- One of two cantilevers that carry a magazine of board blanks out in front of a machine.
- Datum: the rear cross shaft's axis; x rearward, z up.
- Cross shafts, 25 mm, with M10 threads in their ends, butt against it at (0, 0) and (-472, 0).
- Two width screws turn in bushes of 18 mm outside diameter at (-370, 0) and (-95, 0). A counter's 6 mm pin enters at (-370, 24).
- A carrier plate against its inner face has M8 threads at (-42, 43), (85, 43) and (45, -27).
- Sliding shoes stand behind its rear end. Their front face leans 30 degrees rearward and passes through (120, 0).
- Load: about 360 N, taken at the front cross shaft as the worst case.
- Operators touch it while refilling. 80 a year.

The load is small for a plate on edge. At the first carrier screw the moment is 360 N x 430 mm = 155 N m. A section of 12 x 125 mm, less the 9 mm screw hole, sees about 5 MPa. The depth therefore serves the joint more than the strength: it lets the three carrier screws stand 70 mm apart in height.

I use 304 stainless, laser cut. The 12 mm thickness gives the bushes a proper seat. Those two bores are finished to 18 mm in a jig, with a lead-in at both faces. Screw holes are plain clearance, 9 and 11 mm.

The rear end is cut at the same 30 degrees as the shoes and stops 3 mm short of them. The front runs 58 mm past the last cross shaft. Corners have a 20 mm radius and the edges are brushed, because people reach past this arm all day.

The part in build123d (millimetres):

```python
"""Magazine arm.

Drawn in the machine's coordinates: x is the brief's x less 5, y is the brief's z plus 1705, and z runs through the thickness.
On the machine's leaning front, which the shoes follow, u runs up the slope and n square to it, into the machine.
"""

import math
from collections import defaultdict
from build123d import *

Z = Vector(0, 0, 1)
CLEAR = {4: 4.5, 5: 5.5, 6: 6.6, 8: 9, 10: 11, 12: 13.5, 16: 17.5}
LEAD_IN = 0.5
EDGE_BREAK = 0.25  # brushed onto the cut edges that a hand meets, on pieces that aren't tumbled
SLOPE, NOSE_X, NOSE_Z = 30, -45, 1455
N = Vector(math.cos(math.radians(SLOPE)), 0, -math.sin(math.radians(SLOPE)))
U = Vector(math.sin(math.radians(SLOPE)), 0, math.cos(math.radians(SLOPE)))
COUNTER_PIN = 24
SHOE_N = (14, 86)
ARM_THICK, ARM_TIP, ARM_Z, SHAFT_Z = 12, -535, (1657, 1782), 1705
ARM_SCREWS = ((-47, 1748), (80, 1748), (40, 1678))
ARM_END_N = SHOE_N[0] - 3
CROSS_X = (-477, -5)
WIDTH_X = (-375, -100)


def slope(n, u, y=0):
    """A point of the leaning front."""
    return Vector(NOSE_X, y, NOSE_Z) + N * n + U * u


def on_slope(n, u):
    """The same as (x, z)."""
    return slope(n, u).X, slope(n, u).Z


def slope_at_z(n, z):
    return on_slope(n, (z - NOSE_Z - n * N.Z) / U.Z)


CUT, LOW = Mode.SUBTRACT, (Align.CENTER, Align.CENTER, Align.MIN)


def holes(d, points, way=Z, depth=None):
    """Holes from these points along way, right through if no depth is given."""
    with Locations(*(Plane(Vector(p) - way * (0 if depth else 300), z_dir=way) for p in points)):
        Cylinder(d / 2, depth or 600, align=LOW, mode=CUT)


def seats(d, points, way, depth):
    """H7 holes from these points along way, each with a lead-in at its mouth."""
    holes(d, points, way, depth)
    with Locations(*(Plane(Vector(p), z_dir=way) for p in points)):
        Cone(d / 2 + LEAD_IN, d / 2, LEAD_IN, align=LOW, mode=CUT)


def plate_seats(d, points, thickness, way=Z):
    """The same right through, with a lead-in at both faces."""
    seats(d, points, way, thickness)
    seats(d, [Vector(p) + way * thickness for p in points], -way, thickness)


def break_edges(piece, size):
    """Chamfers the square cut edges of the piece being built; with 0 it stays as laser or saw leave it."""
    if size:
        normals = defaultdict(list)
        for face in piece.faces():
            for edge in face.edges():
                normals[edge].append(face.normal_at(edge @ 0.5))
        chamfer([edge for edge, pair in normals.items() if len(pair) == 2 and abs(pair[0].dot(pair[1])) < 0.9], size)


edge = EDGE_BREAK

with BuildPart() as arm:
    with BuildSketch() as outline:
        Polygon((ARM_TIP, ARM_Z[0]), slope_at_z(ARM_END_N, ARM_Z[0]), slope_at_z(ARM_END_N, ARM_Z[1]), (ARM_TIP, ARM_Z[1]), align=None)
        fillet(outline.vertices(), 20)
    extrude(amount=ARM_THICK)
    break_edges(arm, edge)
    holes(CLEAR[8], ARM_SCREWS)
    holes(CLEAR[10], [(x, SHAFT_Z) for x in CROSS_X])
    plate_seats(18, [(x, SHAFT_Z) for x in WIDTH_X], ARM_THICK)
    holes(6.2, [(WIDTH_X[0], SHAFT_Z + COUNTER_PIN)])

result = arm.part
```
